Design the soft flesh of a robot fingertip: it must hold fruit without marking it, and a student must be able to swap it without glue. Origin at the last joint; x to the tip, y to the nail, z across; mm.

It goes over a rigid core. From x 20.8 to 44 the core is an oval shell, 18.8 in y by 19.6 in z, open above y 4.5; on the palm side its rear edge slopes forward to x 25.3. From there a blade 7 wide, between y −0.6 and 3.4, runs to x 66.5. A round force sensor and its flanges, 15 across, lie in the shell along the x axis from x 28.5 to 44, and screw heads reach x 46 within the same round. The pulp must not touch the sensor.

On top lies a curved nail from x 49 to 71.5, 18 wide, with an underside radius of 12.4 and its crown at y 6.8. Its foot, 5.6 wide and 11.1 long, stands on the blade round x 60.

A flat sensor lead, 2.5 wide, leaves the core at x 36.5 on the nail side and runs back to the joint under the pulp. The joint bends 125° toward the palm, and the link behind ends 7 past its axis. Thirty a year.

Softness comes from material and depth together. Shore 10A silicone lies 8.6 mm deep under the blade at the middle of the pad, and thins to just over 1 mm over the shell's palm side.

Nothing is glued. The inside is 0.1 mm a side smaller than the shell, so the pulp grips by stretch where it is a closed ring, over the last 6.7 mm of the shell. Behind that it is slit, and holds by its two lips, which hook 1.8 mm over the shell's edges. The nail's foot passes through a window and the nail lies in a matching bed, which traps the pulp.

The sensor's lead runs out through the mouth, under the silicone, so the pulp comes off without unplugging it. A slot where the lead starts, and a 0.5 mm slit from there to the mouth, let the silicone give over it. The mouth is cut back on the palm side, where the finger folds.

The hollow is widest toward its mouth and closed at the tip. So heat-curing silicone is pressed between two mould halves round a pin that draws out through the mouth. The tools are made larger to allow for shrinkage.

CAD program (FreeCAD, mm):

```python
"""Pulp."""

from math import cos, radians, sin
import FreeCAD as App
import Part
from FreeCAD import Vector

SLEEVE_W = 22
SLEEVE_T = 18.5
SENSOR_D = 15
SENSOR_L = 10.5
SENSOR_AT = 31
TIP_FLANGE = 2.5
CORE_AT = SENSOR_AT + SENSOR_L
SHELL_BORE = SENSOR_D + 1.2
SHELL_RADII = (9.4, 9.8)
SHELL_EDGE = 4.5
PULP_GRIP = 0.1  # the pulp is stretched over the shell by this much a side
BLADE_W, BLADE_Y, BLADE_END = 7, (-0.6, 3.4), 66.5
NAIL_FROM, NAIL_TO, NAIL_W, NAIL_R, NAIL_T, NAIL_TOP, NAIL_SCREWS = 49, 71.5, 18, 14, 1.6, 8.4, (57.5, 63)
NAIL_BOSS_W = 5.6
LEAD_SLOT = 36.5
PULP_ROWS = [(20, 11.2, -10.2, 0, 9), (27, 11.4, -10.4, 0, 9.1), (34, 11.5, -10.5, 0, 9.1), (41, 11.5, -10.6, 0, 9), (48, 11.5, -10.6, 0, 8.6), (54, 11.4, -10.3, 0.2, 8.1),
             (60, 11.2, -9.2, 0.6, 8), (65, 10.7, -7.1, 1.2, 7.9), (68.5, 9.6, -4.4, 1.9, 7.8), (70.7, 7.8, -1.4, 2.7, 7.4), (71.9, 4.6, 1.6, 3.8, 6.2)]
PULP_HEEL = 5  # the palm side of the pulp's mouth is cut back by this much
X_DIR, Y_DIR = Vector(1, 0, 0), Vector(0, 1, 0)


def barrel(d, start, end, y=0):
    """A cylinder along x."""
    return Part.makeCylinder(d / 2, end - start, Vector(start, y, 0), X_DIR)


def slot(a, b, width, height):
    """A round-ended bar between the centres a and b, rising along y."""
    along = (b - a).normalize() * (width / 2)
    side = along.cross(Y_DIR)
    outline = Part.Wire([
        Part.LineSegment(a + side, b + side).toShape(),
        Part.Arc(b + side, b + along, b - side).toShape(),
        Part.LineSegment(b - side, a - side).toShape(),
        Part.Arc(a - side, a - along, a + side).toShape(),
    ])
    return Part.Face(outline).extrude(Y_DIR * height)


def make_shell(start, end, less=0.0):
    """The outside of the core's shell; it is open toward the nail, where the lead lies."""
    ry, rz = [r - less for r in SHELL_RADII]
    ellipse = Part.Ellipse(Vector(start, 0, rz), Vector(start, ry, 0), Vector(start, 0, 0))
    shell = Part.Face(Part.Wire(ellipse.toShape())).extrude(Vector(end - start, 0, 0))
    return shell.cut(Part.makeBox(end - start + 2, SLEEVE_W, SLEEVE_W, Vector(start - 1, SHELL_EDGE, -SLEEVE_W / 2)))


def make_heel(inset):
    mouth, low = PULP_ROWS[0][0] + inset, PULP_ROWS[0][2]
    points = [(mouth - 1, 0), (mouth - 1, 2 * low), (mouth + 2 * PULP_HEEL + 1, 2 * low), (mouth - 1, 0)]
    outline = Part.makePolygon([Vector(x, y, -SLEEVE_W) for x, y in points])
    return Part.Face(outline).extrude(Vector(0, 0, 2 * SLEEVE_W))


def make_nail_block(grow=0.0, past=0.0):
    width = NAIL_W + 2 * grow
    block = Part.makeBox(NAIL_TO - NAIL_FROM + grow + past, SLEEVE_T, width, Vector(NAIL_FROM - grow, 0, -width / 2))
    corners = [e for e in block.Edges
               if abs(e.CenterOfMass.x - (NAIL_FROM - grow)) < 0.01 and abs(e.CenterOfMass.z) > 1]
    return block.makeFillet(7 + grow, corners)


def pulp_section(x, half, low, mid, high):
    turns = [radians(180 + 22.5 * k) for k in range(16)]
    points = [Vector(x, mid + cos(t) * (high - mid if cos(t) > 0 else mid - low), half * sin(t)) for t in turns]
    curve = Part.BSplineCurve()
    curve.interpolate(Points=points, PeriodicFlag=True)
    return Part.Wire(curve.toShape())


def make_pulp_outside():
    """The pulp's skin with the nail's bed."""
    bed = make_nail_block(0.1, 8).cut(barrel(2 * (NAIL_R - NAIL_T), 0, NAIL_TO + 10, NAIL_TOP - NAIL_R))
    skin = Part.makeLoft([pulp_section(*row) for row in PULP_ROWS], True, False, False, 8)
    return skin.cut(bed).cut(make_heel(0))


def make_pulp_room(start=PULP_ROWS[0][0]):
    """It grips the core's shell and blade; on the nail's side it spans the shell's opening, clear of the sensor."""
    shell = make_shell(start, CORE_AT + TIP_FLANGE, PULP_GRIP)
    bore = barrel(SHELL_BORE, start, CORE_AT)
    sensor = barrel(SENSOR_D, CORE_AT, CORE_AT + TIP_FLANGE + 2)
    blade = slot(Vector(CORE_AT + 1, BLADE_Y[0], 0), Vector(BLADE_END - BLADE_W / 2, BLADE_Y[0], 0),
                 BLADE_W, BLADE_Y[1] - BLADE_Y[0])
    return shell.multiFuse([bore, sensor, blade]).removeSplitter()


def make_pulp_openings():
    """Window for the nail's boss; slot and slit for the sensor's lead."""
    window = slot(Vector(NAIL_SCREWS[0], BLADE_Y[1], 0), Vector(NAIL_SCREWS[1], BLADE_Y[1], 0), NAIL_BOSS_W, SLEEVE_T)
    y = SENSOR_D / 2 - 1
    reach = (6 - 1.6) / 2
    lead = slot(Vector(LEAD_SLOT, y, -reach), Vector(LEAD_SLOT, y, reach), 1.6, SLEEVE_T)
    slit = Part.makeBox(LEAD_SLOT - PULP_ROWS[0][0] + 1, SLEEVE_T, 0.5, Vector(PULP_ROWS[0][0] - 1, y, -0.25))
    return window.multiFuse([lead, slit]).removeSplitter()


pulp = make_pulp_outside().cut(make_pulp_room()).cut(make_pulp_openings())

result = pulp.removeSplitter()
Part.show(result)
```
